Please design the small gear that passes torque from a servo's first wheel to its second.

Measure heights from the steel thrust face on which it runs. It turns freely on a fixed, hardened 3.0 mm pin. The first wheel has a bore of 6.8 mm, occupies 0 to 2.0 mm and must be fixed to this gear. The second wheel has 49 teeth, module 0.5, 20 degrees, no profile shift, and lies 15.7 mm away between 2.4 and 4.8 mm. A thrust shim, 5 mm across, lies above at 5.0 mm. The ratio to the second wheel is 49:13.

The torque reaches 0.72 N m in both directions and the speed 1,195 rpm, in grease. The shop can grind bores from 3 mm up. Quantity: 1,500 a year.

Thirteen teeth would be undercut without profile shift. A shift of +0.4 avoids that and fills the 15.7 mm centre distance; the tips come to 7.9 mm.

The tooth force is 0.72 N m / 3.05 mm base radius = 236 N, so the gear is hobbed from 16MnCr5 and case-hardened. The bore is ground to 3.03 mm and runs greased on the pin. This leaves 1.3 mm of steel between bore and tooth root.

For the wheel, the same teeth are turned down to 6.84 mm over the lowest 2 mm. Their crests grip the 6.8 mm bore like a knurl, and the full teeth above form a stop. One hobbing pass thus makes both the gear and its drive. Bore and seat are ground in one holding, so the wheel runs true.

The length is 5 mm, with both ends ground as thrust faces and 0.2 mm chamfers at the bore.

The part in build123d (millimetres):

```python
"""First pinion."""

from math import acos, cos, pi, radians, sin, tan
from build123d import *

EDGE_BREAK = 0.2
PRESSURE_ANGLE, BACKLASH = 20, 0.02
FIRST_PINION = (0.5, 13, 0.4)
FIRST_WHEEL_T, FIRST_PINION_H, FIRST_SEAT_D = 2, 5, 6.8
PRESS = 0.04  # interference of a wheel on its pinion, on the diameter
PIN_BORE = 3.03


def tip_r(gear):
    module, teeth, shift = gear
    return module * (teeth / 2 + 1 + shift)


def teeth_of(gear):
    """The outline of a spur gear with involute flanks; one tooth points along +X."""
    module, teeth, shift = gear
    alpha = radians(PRESSURE_ANGLE)
    pitch_r = module * teeth / 2
    base_r, root_r = pitch_r * cos(alpha), tip_r(gear) - 2.25 * module
    thickness = module * (pi / 2 + 2 * shift * tan(alpha)) - BACKLASH

    def flank(r, tooth, side):
        roll = acos(min(base_r / r, 1))
        half = thickness / 2 / pitch_r + tan(alpha) - alpha - tan(roll) + roll
        angle = 2 * pi * tooth / teeth + side * half
        return r * cos(angle), r * sin(angle)

    low_r, top_r = max(base_r, root_r), tip_r(gear)
    radii = (low_r, 0.55 * low_r + 0.45 * top_r, top_r)
    with BuildSketch(mode=Mode.PRIVATE) as outline:
        with BuildLine():
            for k in range(teeth):
                for side in (-1, 1):
                    ThreePointArc(*(flank(r, k, side) for r in radii))
                    if root_r < base_r:
                        Line(flank(root_r, k, side), flank(base_r, k, side))
                RadiusArc(flank(top_r, k, -1), flank(top_r, k, 1), -top_r)
                RadiusArc(flank(root_r, k, 1), flank(root_r, k + 1, -1), -root_r)
        make_face()
    return outline.sketch


def half_section(points):
    """A turned part's section through (radius, height) points, to revolve about Z."""
    with BuildSketch(Plane.XZ, mode=Mode.PRIVATE) as section:
        with BuildLine():
            Polyline(*points, close=True)
        make_face()
    return section.sketch


def bore_line(d, z0, z1):
    """A bore with a lead-in at both ends, from the top down."""
    return [(d / 2 + EDGE_BREAK, z1), (d / 2, z1 - EDGE_BREAK), (d / 2, z0 + EDGE_BREAK), (d / 2 + EDGE_BREAK, z0)]


gear = FIRST_PINION
height = FIRST_PINION_H
seat_d = FIRST_SEAT_D
seat_l = FIRST_WHEEL_T

seat_r = (seat_d + PRESS) / 2
with BuildPart() as pinion:
    extrude(teeth_of(gear), amount=height)
    blank = [(seat_r - EDGE_BREAK, 0), (seat_r, EDGE_BREAK), (seat_r, seat_l), (2 * seat_r, seat_l), (2 * seat_r, height)]
    revolve(half_section(blank + bore_line(PIN_BORE, 0, height)), mode=Mode.INTERSECT)

result = pinion.part
```
